- Job: hold the rear return pulley of a toothed belt that pulls a laser cutter's gantry, at the end of a frame beam.
- The beam is S235 tube, 180 wide x 100 high, 2.5 wall, open at the end. Datum: its end face, underside and inner side face.
- Pulley pin: M8, axis 27 mm beyond the end face and 99 mm above the underside. It needs 5 mm of adjustment each way along the beam.
- The pulley's inner sleeve is 32 mm long. Its outer end stands 62 mm from the beam's inner side face; the belt's centre is at 46 mm.
- A 5 mm tensioner plate moves with the pin along the part's outer face. Its lug stands 23 mm beyond the pin and carries a jack screw that pushes on the beam's end, 25 mm out from that face.
- Load: 1500 N of belt pull towards the beam, at the belt's centre.
- Room: 55 mm beyond the end face, 30 mm above the beam's top.
- Indoors, dusty. 300 a year.

The pin sits almost level with the beam's top, yet its pull has to go into the tube. A flat 10 mm S235 plate does this. It is laser cut and needs no bend.

A tongue 40 mm long and 94.6 mm high slips into the 95 mm opening, which sets the plate's height for welding. Across the beam the plate is free, so a jig holds its face 62 mm from the beam's inner side face. The tube's height may vary by 0.8 mm, more than the 0.4 mm of play, so a tongue that binds is ground along its lower edge. Outside the beam the plate steps up to 16 mm above the top, so there is metal all round the pin.

The plate's face meets the sleeve's end, so the belt pulls 16 + 5 = 21 mm from mid-plate: 1500 x 21 = 31.5 N m. When the jack screw holds that pull, 25 + 5 = 30 mm from mid-plate on the other side, the plate is bent by 1500 x (21 + 30) = 76.5 N m. The weakest section is at the slot with the pin fully back, where 71 - 9 = 62 mm of height remains. Its modulus is 62 x 10²/6 = 1030 mm³, which gives 74 MPa at 76.5 N m, against a yield of 235 MPa.

The slot is 19 x 9 mm, which gives the pin its 5 mm each way.

The part in FreeCAD (millimetres):

```python
"""Idler cheek, placed along and above as in the machine: the beam's end face is at x = -1550, with the beam towards +x, and its underside at z = 720.

y = 0 is mid-plate, which stands 67 from the beam's inner side face.
"""

import math
import FreeCAD as App
import Part
from FreeCAD import Vector

CLEAR = {3: 3.4, 4: 4.5, 5: 5.5, 6: 6.6, 8: 9, 10: 11}
CHEEK = 10
WALL = 2.5
BEAM_REAR = -1550
BEAM_UNDER = 720
BEAM_TOP = 820
Y_IDLER_Z = BEAM_TOP - 1
Y_IDLER_X = (-1577, 1492)
TONGUE = 40
Y_LUG = 23


def outline(corners, y):
    """A face at y through corners (x, z) or (x, z, radius)."""
    ends = []
    for before, corner, after in zip(corners[-1:] + corners[:-1], corners, corners[1:] + corners[:1]):
        p, radius = Vector(corner[0], y, corner[1]), corner[2] if len(corner) > 2 else 0
        a = (Vector(before[0], y, before[1]) - p).normalize()
        b = (Vector(after[0], y, after[1]) - p).normalize()
        half = a.getAngle(b) / 2
        run = radius / math.tan(half) if radius else 0
        middle = p + (a + b).normalize() * (radius / math.sin(half) - radius) if radius else None
        ends.append((p + a * run, middle, p + b * run))
    edges = []
    for (start, middle, end), following in zip(ends, ends[1:] + ends[:1]):
        if middle is not None:
            edges.append(Part.Arc(start, middle, end).toShape())
        if (following[0] - end).Length > 1e-6:
            edges.append(Part.LineSegment(end, following[0]).toShape())
    return Part.Face(Part.Wire(edges))


def plate(corners, a, b):
    """An outline extruded along y from a to b."""
    return outline(corners, a).extrude(Vector(0, b - a, 0))


def slot(x, z, length, width, a, b):
    r = width / 2
    run = length / 2 - r
    edges = [
        Part.LineSegment(Vector(x - run, a, z - r), Vector(x + run, a, z - r)).toShape(),
        Part.Arc(Vector(x + run, a, z - r), Vector(x + run + r, a, z), Vector(x + run, a, z + r)).toShape(),
        Part.LineSegment(Vector(x + run, a, z + r), Vector(x - run, a, z + r)).toShape(),
        Part.Arc(Vector(x - run, a, z + r), Vector(x - run - r, a, z), Vector(x - run, a, z - r)).toShape(),
    ]
    return Part.Face(Part.Wire(edges)).extrude(Vector(0, b - a, 0))


low, high = BEAM_UNDER + WALL + 0.2, BEAM_TOP - WALL - 0.2
rear, top = Y_IDLER_X[0] - Y_LUG + 4, Y_IDLER_Z + 17
cheek = plate([(BEAM_REAR + TONGUE, low, 4), (BEAM_REAR + TONGUE, high, 4), (BEAM_REAR, high), (BEAM_REAR, top, 4), (rear, top, 4), (rear, Y_IDLER_Z - 25, 4), (BEAM_REAR - 12, low)], -CHEEK / 2, CHEEK / 2)
cheek = cheek.cut(slot(Y_IDLER_X[0], Y_IDLER_Z, CLEAR[8] + 10, CLEAR[8], -CHEEK / 2, CHEEK / 2))

result = cheek
Part.show(result)
```
